An air cylinder in a gripper is closed from below by this piece, which also holds the foot of a fixed centre tube. Take the seat on the body as z 0, with the cylinder on the plus side.

- Body: recess 103 across and 4 deep, cylinder mouth 68. M4 threads at radius 41: 15, 75, 105, 165, 230, 310°.
- The robot's adapter bears on the outer face, flush with the body.
- Keep clear at radius 47: M8 screws at 30, 150, 270°; 6 mm dowels at 0, 180°.
- Switches enter from below at 60 and 120° (7 wide, from radius 36.2), and in 13 mm grooves at 210 and 330° (round end centred at radius 48.5).
- Tube: 21.92 outside, 20 inside, foot at z −2.8, sealed here.
- Piston foot, 46 across, lands at z 2 with up to 2,136 N.
- Pluggable M5 air ports: radius 40, 250 and 290°. Round each, an O-ring in the body, in a recess 9.2 across, seals against the flange.
- 8 bar; 400 a year.

Nearly every working surface is round, so the cover is turned from 6061-T6 in two chuckings, then notched, drilled and anodised.

The flange is 102.6 across and 4 thick, which brings it flush for the adapter. A 67.92 spigot centres it in the mouth and carries an O-ring in a 64.8 groove. At 8 bar the air pushes with 0.8 × π/4 × (68² − 22²) = 2,600 N, or 434 N on each M4 screw. The heads are countersunk to stay below the face.

A 48 mm dish gives the piston its landing at z 2. In the middle, a 22 mm socket with an X-ring groove takes the tube. Its foot rests on a 1 mm ledge round the 20 mm hole.

Open notches in the rim clear the M8 screws and switches; 6.6 mm holes clear the dowels. The M5 ports are threaded through the 4 mm flange.

CAD program (OpenSCAD, mm):

```openscad
// Base cover.

$fn = 96;
eps = 0.01;

JAW_ANGLES = [90, 210, 330];
SECTOR_ANGLES = [30, 150, 270];  // between the jaws
BORE_D = 20;
EDGE = 0.4;
LEAD = 0.3;  // chamfer at the mouth of a small hole
BODY_D = 110;
GROOVE_ANGLES = [JAW_ANGLES[1], JAW_ANGLES[2]];  // for inductive switches
GROOVE_W = 13;    // width
GROOVE_R = 48.5;  // centre of the round bottom
SWITCH_ANGLES = [60, 120];  // T-slots for drop-in magnetic switches, 5 wide and up to 30 long
MOUNT_R = 47;
LOCATOR_ANGLES = [0, 180];
OPEN_PORT = [250, 13.5, 10.5];  // angle; then, above the outer face, the heights of the body's side port and of its drilling
CLOSE_PORT = [290, 32, 33.5];
PORTS = [OPEN_PORT, CLOSE_PORT];
RISER_R = 40;
PLUG_M = 5;
ROD_GLAND = 1.57;
ROD_GROOVE_W = 2.15;
MOUTH_D = 68;
RECESS_D = 103;  // takes the base cover
RECESS_H = 4;
BASE_D = RECESS_D - 0.4;
BASE_T = RECESS_H;  // flush: the adapter bears on it round each mounting screw
SPIGOT_D = MOUTH_D - 0.08;
SPIGOT_H = 5;
SPIGOT_GROOVE_D = 64.8;
SPIGOT_GROOVE_W = 2.7;
SPIGOT_SEAL_Z = 2.4;
DISH_D = 48;
DISH_Z = 2;  // the piston lands here
TUBE_SEAT_D = 22;
TUBE_SEAT_Z = -2.8;
FOOT_SEAL_Z = -0.4;
BASE_SCREW_R = 41;
BASE_SCREW_ANGLES = [15, 75, 105, 165, 230, 310];  // uneven: the cover fits one way only
BASE_SCREW_HOLE = 4.5;
BASE_SCREW_SINK = 9.2;
MOUNT_NOTCH_W = 9;
LOCATOR_HOLE_D = 6.6;
SWITCH_NOTCH_W = 7.5;
SWITCH_NOTCH_R = 35;
SWITCH_NOTCH_CORNER = 2.2;
HUB_BORE_D = 22;
TUBE_D = HUB_BORE_D - 0.08;
TUBE_GROOVE_D = TUBE_D + 2 * ROD_GLAND;  // in the hub and the base cover

bore = BORE_D / 2;
rim = BASE_D / 2;
spigot = SPIGOT_D / 2;
dish = DISH_D / 2;
seat = TUBE_SEAT_D / 2;

// Four corners of a seal groove, going up.
function groove(radius, bottom, middle, width) =
    let (low = middle - width / 2, high = middle + width / 2)
    [[radius, low], [bottom, low], [bottom, high], [radius, high]];

function reversed(list) = [for (i = [len(list) - 1 : -1 : 0]) list[i]];

module about(angles) {
    for (angle = angles) rotate(angle) children();
}

// A hole up through the cover, with a chamfered mouth in the outer face.
module hole_from_below(d, lead) {
    rotate_extrude()
        polygon([
            [0, -BASE_T - eps], [d / 2 + lead + eps, -BASE_T - eps],
            [d / 2, lead - BASE_T], [d / 2, eps], [0, eps]
        ]);
}

// A round-bottomed notch along +x, open outward; radius is the centre of its bottom.
module open_notch(radius, width) {
    hull()
        for (x = [radius, BODY_D / 2 + width])
            translate([x, 0]) circle(d = width);
}

// Notches in the rim: for the mounting screws, the switch grooves and the switch slots.
module base_cover_notches() {
    about(SECTOR_ANGLES) open_notch(MOUNT_R, MOUNT_NOTCH_W);
    about(GROOVE_ANGLES) open_notch(GROOVE_R, GROOVE_W);
    about(SWITCH_ANGLES)
        translate([SWITCH_NOTCH_R, -SWITCH_NOTCH_W / 2])
            offset(r = SWITCH_NOTCH_CORNER) offset(delta = -SWITCH_NOTCH_CORNER)
                square([BASE_D / 4, SWITCH_NOTCH_W]);
}

// The turned piece, from its (radius, height) corners.
module turned_cover() {
    rotate_extrude($fn = 360)
        polygon([
            [bore + EDGE, -BASE_T], [rim - EDGE, -BASE_T], [rim, EDGE - BASE_T],
            [rim, -EDGE], [rim - EDGE, 0], [spigot, 0],
            each groove(spigot, SPIGOT_GROOVE_D / 2, SPIGOT_SEAL_Z, SPIGOT_GROOVE_W),
            [spigot, SPIGOT_H - EDGE], [spigot - EDGE, SPIGOT_H],
            [dish + SPIGOT_H - DISH_Z, SPIGOT_H], [dish, DISH_Z],
            [seat + EDGE, DISH_Z], [seat, DISH_Z - EDGE],
            each reversed(groove(seat, TUBE_GROOVE_D / 2, FOOT_SEAL_Z, ROD_GROOVE_W)),
            [seat, TUBE_SEAT_Z], [bore, TUBE_SEAT_Z], [bore, EDGE - BASE_T]
        ]);
}

difference() {
    turned_cover();
    translate([0, 0, -BASE_T - eps])
        linear_extrude(BASE_T + 2 * eps) base_cover_notches();
    about(BASE_SCREW_ANGLES) translate([BASE_SCREW_R, 0, 0])
        hole_from_below(BASE_SCREW_HOLE, (BASE_SCREW_SINK - BASE_SCREW_HOLE) / 2);
    about(LOCATOR_ANGLES) translate([MOUNT_R, 0, 0])
        hole_from_below(LOCATOR_HOLE_D, LEAD);
    about([for (port = PORTS) port[0]]) translate([RISER_R, 0, 0])
        hole_from_below(PLUG_M, LEAD);
}
```
